An underwater gripper has three flat fingers, interleaved like scissors: one on one side, two on the other. Design one finger that serves all three places. Datum: its pivot, an 8 mm shoulder screw.

The gripper's centreline runs 27 mm to the side of the pivot. An 8 mm cross pin moves along it through all three fingers, from 9 mm behind the pivot's level, where the jaws are shut, to 9 mm ahead. The actuator pushes or pulls the pin with 800 N, half of it for the single finger.

The slot for the three together is 24.6 mm wide. The pivot screws of both sides cross all of it. The pin sits in a fork 36 mm across, whose floor lies 21 mm behind the pin and moves with it. They must hold a 19 mm round handle, centred 88 mm ahead of the pivot, and also grip odd shapes. Seawater with sand. Six a year.

Everything in this finger lies in one plane, so it is laser-cut from 8 mm 316 plate, its pivot drilled to 8.1 mm and its edges tumbled. At 8.0 mm each, three of them leave 0.6 mm of play in the slot. Rolled plate can be 0.3 mm or more over size, and three such fingers would not go in, so thick ones are ground to between 7.9 and 8.0 mm before tumbling.

The pin moves in a straight line while the finger swings. Its distance from the pivot changes between 27 and √(27² + 9²) = 28.5 mm, so it runs in a slot 8.3 mm wide. With the jaws shut the slot's line slopes 18.4° back, and over the stroke the finger swings 37°. Its tail reaches 42 mm from the pivot and so stays 8 mm clear of the opposite pivot screw, but with the jaws wide open it clears the edge of the fork's floor by only 0.35 mm, so its rear edge must not grow.

The gripping edge lies on the centreline when shut. Two 90° vees, 11 mm deep, sit 44 and 88 mm from the pivot. A 19 mm bar needs 13.4 mm from its centre to the vee's point, so it is clamped before the jaws close fully. Small teeth between and beyond the vees take other shapes.

At 400 N the lever gives about 12 N·m, or 136 N at the handle.

CAD program (CadQuery, mm):

```python
"""Finger."""

import math
import cadquery as cq


def polar(r, angle):
    return (r * math.cos(math.radians(angle)), r * math.sin(math.radians(angle)))


FINGER_T = 8
PIVOT_X = 27
PIVOT_Z = 162
PIN_D = 8
STROKE = 18
GRIP_Z = 250
VEES, VEE_DEPTH, TEETH, TOOTH_DEPTH = (44, GRIP_Z - PIVOT_Z), 11, (61, 71, 105), 3  # from the pivot; the 90 degree vees close on a 19 mm handle to ISO 13628-8 before the stroke ends
NOTCHES = sorted([(y, VEE_DEPTH) for y in VEES] + [(y, TOOTH_DEPTH) for y in TEETH], reverse=True)
# x, y and, where the corner is rounded, its radius
FINGER = [(-42, 1, 9), (-37, -25, 9), (13, -11, 10), (22, 50, 30), (-12, 112, 4), (-PIVOT_X, 112, 1),
          *[p for y, depth in NOTCHES for p in ((-PIVOT_X, y + depth), (depth - PIVOT_X, y, 1), (-PIVOT_X, y - depth))], (-PIVOT_X, 29, 2), (-9, 10, 5)]
FINGER_SLOT = (26, 29.5, PIN_D + 0.3)  # from, to, width along the lever


near, far, width = FINGER_SLOT
lever = math.degrees(math.atan2(-STROKE / 2, -PIVOT_X))

piece = cq.Workplane("XY").polyline([p[:2] for p in FINGER]).close().extrude(FINGER_T)
for x, y, *radius in FINGER:
    if radius:
        corner = cq.selectors.NearestToPointSelector((x, y, FINGER_T / 2))
        piece = piece.edges(corner).fillet(radius[0])

result = (
    piece.faces(">Z").workplane(origin=(0, 0, 0))
    .hole(PIN_D + 0.1)
    .pushPoints([polar((near + far) / 2, lever)])
    .slot2D(far - near + width, width, lever)
    .cutThruAll()
)
```
